Two legs, 48 mm square, stand at each end of a cabinet's base with their facing sides 271 mm apart, and need a rail between them that carries 600 N from the panel above. Measured from the front leg's face and down from the leg tops, which are 146 mm above the floor, each leg has 8 mm dowel bores, 16 mm deep, on its centre line at 14 and 46; at least 75 mm must stay clear beneath. An 18 mm filler strip and the cabinet's floor lie on the rail, with holes for 4 mm screws at 71.5 and 199.5 that may enter the floor by 14 mm, and a brace at either end sends a 4 mm screw 18 mm into the rail's inner face, 36 mm from the leg and 30 down; 4,000 rails a year.

With 146 mm to the leg tops, a rail 60 mm high leaves 86 mm for cleaning. It is ash, 24 mm thick and 271 mm long. If all 600 N fell at midspan, the stress would be (600 × 271/4)/(24 × 60²/6) = 2.8 MPa, which is little for ash.

Two dowels at each end, 32 mm apart, stop the rail from twisting in its joint.

The screws into the cabinet's floor are 50 mm long: 18 in the rail, 18 through the filler strip and 14 in the floor. Their heads therefore sit at the top of 11 mm counterbores, drilled 42 mm up from below. The brace pilots go 19 mm into the inner face and leave 5 mm, so nothing shows outside.

Every hole is symmetrical about the middle, so one rail serves both ends of the cabinet. It is sawn to length and bored in a jig.

The part in FreeCAD (millimetres):

```python
"""End apron, the rail between the legs.

The origin is the rail's middle, 135.5 mm from the front leg's face and 30 mm below the leg tops;
X runs from leg to leg, +Y points out of the inner face and +Z up.
"""

import math
import FreeCAD as App
import Part
from FreeCAD import Vector


def row(number, pitch):
    return [pitch * (k - (number - 1) / 2) for k in range(number)]


SYSTEM = 32
DOWEL_D = 8
DOWEL_L = 30
SHORT_L, SHORT_PILOT = 30, 2.8
LONG_D, LONG_L = 4, 50
SCREW_PLAY, COUNTERBORE, BITE = 0.25, 11, 14  # the long screws bite so far into the cabinet's floor
BOARD = 18
WING_DEPTH = 355
NOSE = 12
LEG = 48
APRON_H = 60
APRON_T = 24
BLOCK_SCREW = 48
BLOCK_GRIP = 12
REVEAL = (LEG - APRON_T) / 2
WING_Y = LEG / 2 - NOSE - WING_DEPTH
REAR_Y = -LEG / 2
SIDES = (-1, 1)
LENGTH = REAR_Y - WING_Y - LEG
SCREW_X = row(2, 128)


def sunk_screw_holes(body, screw_x, head_z):
    """The countersink lies in the point of a drilled counterbore."""
    bottom = -APRON_H / 2
    shoulder = head_z - 0.9
    point = shoulder + COUNTERBORE / 2 / math.tan(math.radians(118 / 2))
    profile = Part.makePolygon([
        Vector(0, 0, bottom),
        Vector(COUNTERBORE / 2, 0, bottom),
        Vector(COUNTERBORE / 2, 0, shoulder),
        Vector(0, 0, point),
        Vector(0, 0, bottom),
    ])
    drill = Part.Face(profile).revolve(Vector(0, 0, 0), Vector(0, 0, 1), 360)
    head_r = LONG_D + SCREW_PLAY
    for x in screw_x:
        start = Vector(x, 0, head_z - SCREW_PLAY)
        body = body.cut(drill.translated(Vector(x, 0, 0)))
        body = body.cut(Part.makeCone(head_r, 0, head_r, start))
        body = body.cut(Part.makeCylinder(LONG_D / 2 + SCREW_PLAY, LONG_L, start))
    return body


block_x = LENGTH / 2 + REVEAL - BLOCK_SCREW
rail = Part.makeBox(LENGTH, APRON_T, APRON_H, Vector(-LENGTH / 2, -APRON_T / 2, -APRON_H / 2))
for s in SIDES:
    for z in row(2, SYSTEM):
        rail = rail.cut(Part.makeCylinder(
            DOWEL_D / 2, DOWEL_L / 2 + 1, Vector(s * LENGTH / 2, 0, z), Vector(-s, 0, 0)
        ))
rail = sunk_screw_holes(rail, SCREW_X, APRON_H / 2 + BOARD + BITE - LONG_L)
for s in SIDES:
    rail = rail.cut(Part.makeCylinder(
        SHORT_PILOT / 2, SHORT_L + 1 - BLOCK_GRIP, Vector(s * block_x, APRON_T / 2, 0), Vector(0, -1, 0)
    ))

result = rail.removeSplitter()
Part.show(result)
```
